Two of these hold an upright plate, 12.7 mm thick, above a horizontal base plate; the plate carries an optical head. Take the corner where the upright plate's front face meets the base as datum.

The base has two M6 threads for each piece, 20.5 and 42 mm in front of the datum. The upright plate has one M6 thread for each, nominally 31.5 mm up, and its lower edge hangs 19 mm above the base. Its height should be settable by at least 5 mm each way at assembly.

The head weighs 2 kg and pulls the plate's top forward with about 2 N m, shared by the pair. Other parts begin 71 mm above the base, and the head's back moves 22 mm in front of the upright plate. From there forward, near these pieces, the head comes down to 21 mm above the base. The room is a dry laboratory. Build 80 a year.

An angle with equal legs does this: one leg on the base, one against the plate's front. It is milled from a block of 6061-T6, 38 mm wide, with legs 51 mm long and 9.5 mm thick and a 5 mm radius inside the corner.

Both legs have the same slot, with end centres 20.5 and 42 mm from the heel. In the foot, two screws stand at the slot's ends and fix the position. In the upright leg a single screw can slide more than 10 mm each way, which sets the plate's height.

The plate tips about the upright leg's top edge, 19.5 mm above the screw. Each screw therefore pulls with 1,000 / 19.5 = 51 N, little for M6. Recesses 11 mm wide and 5 mm deep let the heads stand out by only 1 mm, and leave 4.5 mm of metal under them. The foot runs under the head: its screws reach 10.5 mm above the base, so with the plate set 5 mm lower, 21 - 5 - 10.5 = 5.5 mm stay free.

The model, in FreeCAD:

```python
"""Bracket. Heel at the origin, foot toward -y."""

import math

import FreeCAD as App
import Part
from FreeCAD import Vector

CLEAR = {2: 2.4, 2.5: 2.9, 3: 3.4, 4: 4.5, 6: 6.6}  # ISO 273, medium
COUNTERBORE = {2: 4.2, 2.5: 5, 3: 6, 4: 8, 6: 11}
BRACKET_W, BRACKET_L, BRACKET_T, BRACKET_R, BRACKET_SINK = 38, 51, 9.5, 5, 5
BRACKET_SLOT = (20.5, 42)  # slot ends, from the heel


def slot(start, end, wide):
    """A slot face by the centres of its ends, square to x."""
    side = Vector(wide / 2, 0, 0)
    tip = (end - start).normalize() * (wide / 2)
    edges = [
        Part.LineSegment(start + side, end + side),
        Part.Arc(end + side, end + tip, end - side),
        Part.LineSegment(end - side, start - side),
        Part.Arc(start - side, start - tip, start + side),
    ]
    return Part.Face(Part.Wire([e.toShape() for e in edges]))


x = -BRACKET_W / 2
bend = BRACKET_T + BRACKET_R
mid = bend - BRACKET_R * math.sqrt(0.5)
outline = Part.makePolygon([
    Vector(x, -bend, BRACKET_T),
    Vector(x, -BRACKET_L, BRACKET_T),
    Vector(x, -BRACKET_L, 0),
    Vector(x, 0, 0),
    Vector(x, 0, BRACKET_L),
    Vector(x, -BRACKET_T, BRACKET_L),
    Vector(x, -BRACKET_T, bend),
])
corner = Part.Arc(
    Vector(x, -BRACKET_T, bend), Vector(x, -mid, mid), Vector(x, -bend, BRACKET_T)
).toShape()
profile = Part.Face(Part.Wire(outline.Edges + [corner]))
bracket = profile.extrude(Vector(BRACKET_W, 0, 0))

foot, back = Vector(0, -1, 0), Vector(0, 0, 1)
for normal, along in ((back, foot), (foot, back)):
    start, end = [normal * BRACKET_T + along * s for s in BRACKET_SLOT]
    for wide, deep in ((CLEAR[6], BRACKET_T), (COUNTERBORE[6], BRACKET_SINK)):
        bracket = bracket.cut(slot(start, end, wide).extrude(normal * -deep))

result = bracket.removeSplitter()
Part.show(result)
```
